Design the upright wall of a round vacuum chamber in which films are sputtered. Datum: the chamber's axis and the floor's top face; angles run anticlockwise from the right.

- Floor below and rim above each have a locating lip of Ø314.2, 2 high. Their faces are 386 apart.
- Four port tubes are welded into the wall. Outside diameter, angle and height: 108 at 270°, 214; 159 at 90°, 132; 38 at 45°, 137; 20 at 0°, 53.
- A post with a Ø28 pad at 13°, 135 high, puts 11 N m into the wall.
- Outside 1 bar, inside high vacuum; baked at up to 120 °C.
- The inside must be cleanable and give off little gas.
- 40 a year.

A cylinder carries outside air pressure as compression, so thin sheet is enough. With 2.5 mm of 304 and Ø320 outside, the stress is 0.101 x 160/2.5 = 6.5 MPa. Buckling governs: 2.42 E (t/D)^2.5 / (0.93 x (L/D - 0.04)) gives about 2.3 MPa, over twenty times the load before the ports are counted.

The blank is laser-cut, rolled and seamed. The ports are milled after rolling, since a blank with a 159 mm opening would flatten there in the rolls. Each port is 0.3 mm over its tube, a gap that a TIG weld closes without much filler.

The bore of 315 leaves 0.8 mm over the lips, because a rolled shell is never quite round. The narrowest web, between the 159 and 38 ports, is 21 mm at the bore. Electropolishing leaves a surface that wipes clean.

CAD program (OpenSCAD, mm):

```openscad
// Chamber shell.

$fn = 360;

KF16_TUBE = 20;  // ISO 2861
ISO_TUBE = 159;
PORT_PLAY = 0.3;  // a shell's port is milled so much over its tube, which is measured first
FRAME_H = 920;
FRAME_Z = 90;
FRAME_TOP = FRAME_Z + FRAME_H;
DECK_T = 6;
SKIN_T = 1;
DECK_Z = FRAME_TOP + DECK_T + SKIN_T;
SHELL_D = 320;
WALL = 2.5;
FLOOR_T = 16;
SHELL_H = 386;
FLOOR_Z = DECK_Z + FLOOR_T;
SHELL_BORE = SHELL_D - 2 * WALL;
WINDOW_Z = 1247;
WINDOW_TUBE = 108;
SENSOR_Z = 1170;
SENSOR_TURN = 45;
SENSOR_TUBE = 38;
VENT_Z = 1086;
NECK_Z = 1165;
SHELL_PORTS = [
    [WINDOW_TUBE, 270, WINDOW_Z],
    [ISO_TUBE, 90, NECK_Z],
    [KF16_TUBE, 0, VENT_Z],
    [SENSOR_TUBE, SENSOR_TURN, SENSOR_Z]
];  // tube, angle, height
eps = 0.01;

module tube(d, clear, length) {
    difference() {
        cylinder(d = d, h = length);
        translate([0, 0, -eps])
            cylinder(d = clear, h = length + 2 * eps);
    }
}

module shell() {
    difference() {
        tube(SHELL_D, SHELL_BORE, SHELL_H);
        for (port = SHELL_PORTS)
            translate([0, 0, port[2] - FLOOR_Z])
                rotate([0, 90, port[1]])
                    cylinder(d = port[0] + PORT_PLAY, h = SHELL_D);
    }
}

shell();
```
